- One of two rails that carry a 33 kg bench vacuum pump on rubber feet.
- Datum: midway between two M6 threads in the flat underside of the pump's housing; x along the rail, y outward.
- Housing: threads at x = ±16, y = 0, through at least 7 of metal. Cap screws with 10 mm heads are tightened from below.
- Feet: at x = ±150, y = 11, with M6 studs that stand 12 above the foot. Each stud gets a 12 mm washer and a nut from above, before the rail meets the housing.
- The housing's underside lies 20 above the feet.
- Worst load: the pump is tipped onto the two feet at one end, 33 kg × 9.81 / 2 = 162 N on each rail.
- Indoors, 5 to 40 °C, with oil drips. Hands touch the ends.
- 4,800 a year.

The feet stand 300 apart and the housing's screws only 32, so the rail is a beam. I saw it from 40 × 20 × 2 rectangular tube in S235. With 162 N at 134 from the nearer screw, the moment is 21.7 N·m. Where the screw holes cut both walls, about 1,040 mm³ of section modulus remains, which gives at most 21 MPa.

The tube is centred on the feet, and its width also covers the screws, 11 to one side. An 11 mm hole in the lower wall lets each screw head through to bear on the upper wall alone, so tightening doesn't crush the tube.

The ends are cut 57° from square. The upper wall then stops about 142 from the middle, and the foot's washer begins at 144, so washer and nut drop straight in. A 45° cut would leave wall out to 152, over the stud. Taking 1.5 off each tip removes the lower wall's knife edge and leaves the rail 337 long. The cut alone would also leave the upper wall with a 33° edge on its underside, which can cut a hand that grips the end. A radius of 0.5 blunts that edge, takes the wall back to about 141 from the middle, and runs on round the inside of the tube's end. The other sawn edges are deburred.

The part in CadQuery (millimetres):

```python
"""Rail. The origin lies midway between the feet, on the tube's underside; y points inward, to the housing's screws, and z up."""

from math import radians, tan
import cadquery as cq

CLEAR = {3: 3.4, 4: 4.5, 5: 5.5, 6: 6.6, 8: 9}


def slope(angle):
    return tan(radians(angle))


def pair(*spots):
    return [(side * a, b) for a, b in spots for side in (-1, 1)]


RAIL_L, RAIL_W, RAIL_H, RAIL_T, RAIL_R, RAIL_MITRE = 340, 40, 20, 2, 3, 57
RAIL_Y = 75
RAIL_TIP = 1.5
RAIL_EDGE = 0.5  # radius round the inside of each sawn end; the other sawn edges are deburred
FOOT_SPAN = 300
RAIL_BOLT_SPAN, RAIL_BOLT_Y, HEAD_HOLE = 32, 64, 11
RAIL_HOLES = pair((RAIL_BOLT_SPAN / 2, RAIL_Y - RAIL_BOLT_Y))


def holes(spots, d, depth):
    return cq.Workplane("XY").pushPoints(spots).circle(d / 2).extrude(depth)


run = RAIL_H * slope(RAIL_MITRE)
end = RAIL_L / 2 - RAIL_TIP

bore = (
    cq.Workplane("XY", origin=(0, 0, RAIL_H / 2))
    .box(RAIL_L, RAIL_W - 2 * RAIL_T, RAIL_H - 2 * RAIL_T)
    .edges("|X")
    .fillet(RAIL_R - RAIL_T)
)
side_view = (
    cq.Workplane("XZ")
    .polyline([
        (-end, 0),
        (end, 0),
        (end, RAIL_TIP / slope(RAIL_MITRE)),
        (RAIL_L / 2 - run, RAIL_H),
        (run - RAIL_L / 2, RAIL_H),
        (-end, RAIL_TIP / slope(RAIL_MITRE)),
    ])
    .close()
    .extrude(RAIL_W, both=True)
)

result = (
    cq.Workplane("XY", origin=(0, 0, RAIL_H / 2))
    .box(RAIL_L, RAIL_W, RAIL_H)
    .edges("|X")
    .fillet(RAIL_R)
    .cut(bore)
    .intersect(side_view)
    .faces("-Z")
    .edges("|Y and >Z")  # the upper wall's sharp edges; the radius follows the tube's rounded corners from there
    .fillet(RAIL_EDGE)
    .cut(holes(pair((FOOT_SPAN / 2, 0)), CLEAR[6], RAIL_T))
    .cut(holes(RAIL_HOLES, CLEAR[6], RAIL_H))
    .cut(holes(RAIL_HOLES, HEAD_HOLE, RAIL_T))
)
```
